Two gimbal motors have to be joined rigidly: the yaw motor, whose turning face looks down, and the roll motor behind and below it.

Start from the yaw axis at that face. It has four M2.5 threads on a 14 mm circle and a 5 mm hollow shaft. The roll motor's axis is horizontal, fore and aft, 48 mm lower. Its rear mounting face is 38 mm behind the yaw axis, 28 mm in diameter, with four M2.5 threads on a 19 mm circle and a 5 mm hollow shaft entered from behind. Both thread patterns stand at 45° to the upright plane through the axes.

A bundle of leads, 3.2 mm thick, leaves the yaw shaft downward and must get round to the back of the roll motor. About 0.3 kg hangs from the link, centred 12 mm ahead of the yaw axis; a hard landing triples it to 9 N. Used outdoors. We build 500 a year.

The two faces stand at a right angle, so one bend in a flat strip connects them. I use 3 mm 5052-H32, laser-cut and bent once. This alloy takes the 4 mm inside radius; 6061-T6 could crack there. Milling an angle from solid would waste most of the block.

Each end is a round eye with a 5 mm hole for the leads: 24 mm across under the yaw motor and 28 mm on the roll motor, to match its face. The strap between them is 13 mm wide.

The leads start in front of the upright leg and end behind it, so they pass through a slot 4 mm wide and 9 mm long. This is the weakest section. With 9 N at 38 + 12 = 50 mm it bends under about 450 N·mm on 9 × 3²/6 = 13.5 mm³, which is 33 MPa, far below the alloy's yield. The top leg has a slot of the same size.

The part in CadQuery (millimetres):

```python
"""Yaw link."""

import math
import cadquery as cq

TUB_Z = 150
PLATE_T = 2
M25_CLEAR = 2.9
YAW_Y = -62
AXIS_Z = 63
MOUNT_BOSS_H = 4
DAMPER_H = 11
SPACER_H = 6
GIMBAL_MOTOR = (28, 14)
STATOR_PCD = 19
ROTOR_PCD = 14
HOLLOW_D = 5
LINK_T = 3
LINK_BEND_R = 4
LINK_EYE_D = 24
LINK_FILLET_R = 8
YAW_LINK_W = 13
LINK_SLOT = (4, 9)
ROLL_FACE_Y = -38
UPPER_PLATE_Z = TUB_Z - MOUNT_BOSS_H - PLATE_T
LOWER_PLATE_Z = UPPER_PLATE_Z - DAMPER_H - PLATE_T
YAW_TOP = LOWER_PLATE_Z - SPACER_H
YAW_DROP = YAW_TOP - GIMBAL_MOTOR[1] - AXIS_Z
YAW_REACH = ROLL_FACE_Y + GIMBAL_MOTOR[1] - YAW_Y


def polar(radius, degrees, centre=(0, 0)):
    return (centre[0] + radius * math.cos(math.radians(degrees)), centre[1] + radius * math.sin(math.radians(degrees)))


def bolt_circle(diameter):
    return [polar(diameter / 2, 45 + 90 * k) for k in range(4)]


def link_leg(plane, eye_d, width, length, pcd):
    """One flat leg of a gimbal link: an eye for a motor's face, and a strap along +y up to the bend."""
    eye_r = eye_d / 2
    # the fillets between the eye and the strap: centre, and where they meet the eye
    fillet_x = width / 2 + LINK_FILLET_R
    fillet_y = math.sqrt((eye_r + LINK_FILLET_R) ** 2 - fillet_x**2)
    share = eye_r / (eye_r + LINK_FILLET_R)
    eye_x, eye_y = fillet_x * share, fillet_y * share
    return (
        plane.moveTo(width / 2, length)
        .lineTo(width / 2, fillet_y)
        .tangentArcPoint((eye_x, eye_y), relative=False)
        .threePointArc((0, -eye_r), (-eye_x, eye_y))
        .tangentArcPoint((-width / 2, fillet_y), relative=False)
        .lineTo(-width / 2, length)
        .close()
        .moveTo(0, 0)
        .circle(HOLLOW_D / 2)
        .pushPoints(bolt_circle(pcd))
        .circle(M25_CLEAR / 2)
        .moveTo(0, length - 9 - LINK_SLOT[1] / 2)
        .slot2D(LINK_SLOT[1], LINK_SLOT[0], 90)
        .extrude(-LINK_T)
    )


def gimbal_link(width, reach, drop, motor):
    """An angle from one motor's rotor (on z = 0) to the next motor's stator (on y = reach)."""
    first = link_leg(cq.Workplane("XY"), LINK_EYE_D, width, reach - LINK_BEND_R, ROTOR_PCD)
    second = link_leg(
        cq.Workplane("XZ", origin=(0, reach, -drop)), motor[0], width, drop - LINK_T - LINK_BEND_R, STATOR_PCD
    )
    outer_r = LINK_BEND_R + LINK_T
    bend = (
        cq.Workplane("YZ", origin=(0, reach - LINK_BEND_R, -LINK_T - LINK_BEND_R))
        .moveTo(LINK_BEND_R, 0)
        .lineTo(outer_r, 0)
        .threePointArc(polar(outer_r, 45), (0, outer_r))
        .lineTo(0, LINK_BEND_R)
        .threePointArc(polar(LINK_BEND_R, 45), (LINK_BEND_R, 0))
        .close()
        .extrude(width / 2, both=True)
    )
    return first.union(bend).union(second)


YAW_LINK = (YAW_LINK_W, YAW_REACH, YAW_DROP, GIMBAL_MOTOR)

result = gimbal_link(*YAW_LINK)
```
